- The driven wheel of the first gear stage in an electric helicopter. It takes the motor's power to a layshaft turning at about 4,600 rpm.
- Mates with a steel pinion of 17 teeth, module 1, 20°, at 30 mm centres. The ratio is 43 : 17.
- The motor gives 1.5 N m in steady use and 2.2 N m at peak.
- Shaft seat 9.02 mm, with a 3 x 3 x 8 mm key whose top stands 5.7 mm from the axis.
- From the bearing's upper face as zero: the wheel rests on the inner ring, which is 13.8 mm across. The outer ring and the case floor are flush with it and stand still. A cover lies at 10 mm.
- The case has a 23.5 mm radius and holds fluid grease.
- 120 a year. Low mass counts.

The peak tooth force is 2.2 N m / 8.5 mm = 259 N. On an 8 mm face at module 1 that bends the teeth to about 80 MPa, easy for case-hardened 16MnCr5. The hard skin is there for wear at this speed. The wheel is turned, hobbed, broached and hardened. The bore is ground last, because hardening moves it. The teeth stay unground to save cost.

A ring 13.7 mm across and 1 mm high stands under the wheel. It touches only the bearing's inner ring and lifts the teeth 1 mm clear of floor and outer ring. The total height is 9 mm, which leaves 1 mm under the cover. The tip diameter of 45 mm clears the case by 1 mm.

The 9 mm bore is a light press on the shaft, with the key for torque. Six 9 mm holes take out about 24 g. They start 30° from the keyway, so none weakens it, and 2.5 mm of rim stays under the teeth.

The part in build123d (millimetres):

```python
"""Lay gear."""

import math
from collections import namedtuple
from build123d import *

LAY_TEETH = 43
FIRST_MODULE = 1
BACKLASH = 0.08
LAY_GEAR_W = 8
Z = Vector(0, 0, 1)
SIDES = (-1, 1)
UP = (Align.CENTER, Align.CENTER, Align.MIN)
THREAD_PITCH = {2: 0.4, 2.5: 0.45, 3: 0.5, 4: 0.7, 5: 0.8, 6: 1, 7: 0.75, 8: 0.75}


def at(point, z=Z, x=None):
    return Plane(Vector(point), x_dir=x, z_dir=z).location


def polar(r, angle, z=0):
    return Vector(r * math.cos(math.radians(angle)), r * math.sin(math.radians(angle)), z)


def outline(points, r=0):
    """A polygon. Its corners have the radius r, or the one that a point gives as its third number."""
    with BuildSketch() as sketch:
        Polygon(*[p[:2] for p in points], align=None)
        for p in points:
            if radius := p[2] if len(p) > 2 else r:
                fillet(sketch.vertices().sort_by_distance((*p[:2], 0))[0], radius)
    return sketch.sketch


def turned(outer, inner=(), edge=0.3, sharp=()):
    """The half section of a round piece, from (diameter, z) outside and inside. Its square edges get a lead-in chamfer."""
    inner = inner or [(0, outer[0][1]), (0, outer[-1][1])]
    pts, out = [Vector(d / 2, z) for d, z in (*outer, *inner[::-1])], []
    for k, p in enumerate(pts):
        a, b = p - pts[k - 1], pts[(k + 1) % len(pts)] - p
        square = a.normalized().cross(b.normalized()).Z > 0.99 and min(a.length, b.length) > 2.9 * edge and p.X > 0 and edge and (2 * p.X, p.Y) not in sharp
        out += [p - a.normalized() * edge, p + b.normalized() * edge] if square else [p]
    return [(round(p.X, 4), round(p.Y, 4)) for p in out]


def section(profile):
    return Plane.XZ * outline(profile)


def slab(x, y, z, mode=Mode.ADD):
    """A box between two values of each axis."""
    with Locations((min(x), min(y), min(z))):
        Box(abs(x[1] - x[0]), abs(y[1] - y[0]), abs(z[1] - z[0]), align=Align.MIN, mode=mode)


def peg(point, along, d, length, mode=Mode.ADD):
    with Locations(at(point, along)):
        Cylinder(d / 2, length, align=UP, mode=mode)


Bore = namedtuple("Bore", "at along d depth how through")


def bores(points, along, d, depth, how="drill", through=False):
    """Holes that start at the points. how: drill, flat (a flat floor), tap, ream or seat (bored, with a lead-in)."""
    return [Bore(Vector(p), Vector(along), d, depth, how, through) for p in points]


def pilot_depth(hole):
    return hole.depth + 3 * THREAD_PITCH[hole.d]


def drill(holes):
    for hole in holes:
        peg(hole.at, hole.along, hole.d, hole.depth, Mode.SUBTRACT)
        if hole.how == "tap" and not hole.through:
            peg(hole.at, hole.along, hole.d - THREAD_PITCH[hole.d], pilot_depth(hole), Mode.SUBTRACT)
        if hole.how == "seat":
            with Locations(at(hole.at, hole.along)):
                Cone(hole.d / 2 + 0.3, hole.d / 2, 0.3, align=UP, mode=Mode.SUBTRACT)


def circle_of(pcd, count, z, start=45, centre=(0, 0)):
    return [polar(pcd / 2, start + k * 360 / count, z) + Vector(*centre) for k in range(count)]


def teeth(module, count):
    """An involute spur gear of 20 degrees, with a tooth on +x."""
    pitch, base = module * count / 2, module * count / 2 * math.cos(math.radians(20))
    involute = lambda r: math.tan(a := math.acos(min(base / r, 1))) - a
    half = lambda r: math.degrees((math.pi * module / 2 - BACKLASH) / (2 * pitch) + involute(pitch) - involute(r))
    root, tip = pitch - 1.25 * module, pitch + module
    foot = max(root, base)
    flank_radii = [foot, (2 * foot + tip) / 3, tip]
    with BuildSketch() as sketch:
        with BuildLine():
            for turn in (k * 360 / count for k in range(count)):
                for s in SIDES:
                    ThreePointArc(*[polar(r, turn + s * half(r)) for r in flank_radii])
                    if foot > root:
                        Line(polar(root, turn + s * half(foot)), polar(foot, turn + s * half(foot)))
                CenterArc((0, 0), tip, turn - half(tip), 2 * half(tip))
                CenterArc((0, 0), root, turn + half(foot), 360 / count - 2 * half(foot))
        make_face()
    return sketch.sketch


def tip_d(module, count):
    return module * (count + 2)


def cut_teeth(module, count, z0, z1):
    with BuildSketch(Plane.XY.offset(z0 - 0.1)) as gaps:
        Circle(tip_d(module, count) / 2 + 1)
        add(teeth(module, count), mode=Mode.SUBTRACT)
    extrude(gaps.sketch, z1 - z0 + 0.2, dir=Z, mode=Mode.SUBTRACT)


KEY = (3, 3, 8)
LAY_BORE, KEYWAY_TO = 9, 5.9
LAY_GEAR = turned([(13.7, 0), (13.7, 1), (tip_d(FIRST_MODULE, LAY_TEETH), 1), (tip_d(FIRST_MODULE, LAY_TEETH), 1 + LAY_GEAR_W)], [(LAY_BORE, 0), (LAY_BORE, 1 + LAY_GEAR_W)], 0.35)
LAY_GEAR_HOLES = bores(circle_of(26.5, 6, 1 + LAY_GEAR_W, 30), -Z, 9, 1 + LAY_GEAR_W, through=True)

with BuildPart() as gear:
    revolve(section(LAY_GEAR), Axis.Z)
    cut_teeth(FIRST_MODULE, LAY_TEETH, 1, 1 + LAY_GEAR_W)
    slab((0, KEYWAY_TO), (-KEY[0] / 2, KEY[0] / 2), (-1, 10), Mode.SUBTRACT)
    drill(LAY_GEAR_HOLES)

result = gear.part
```
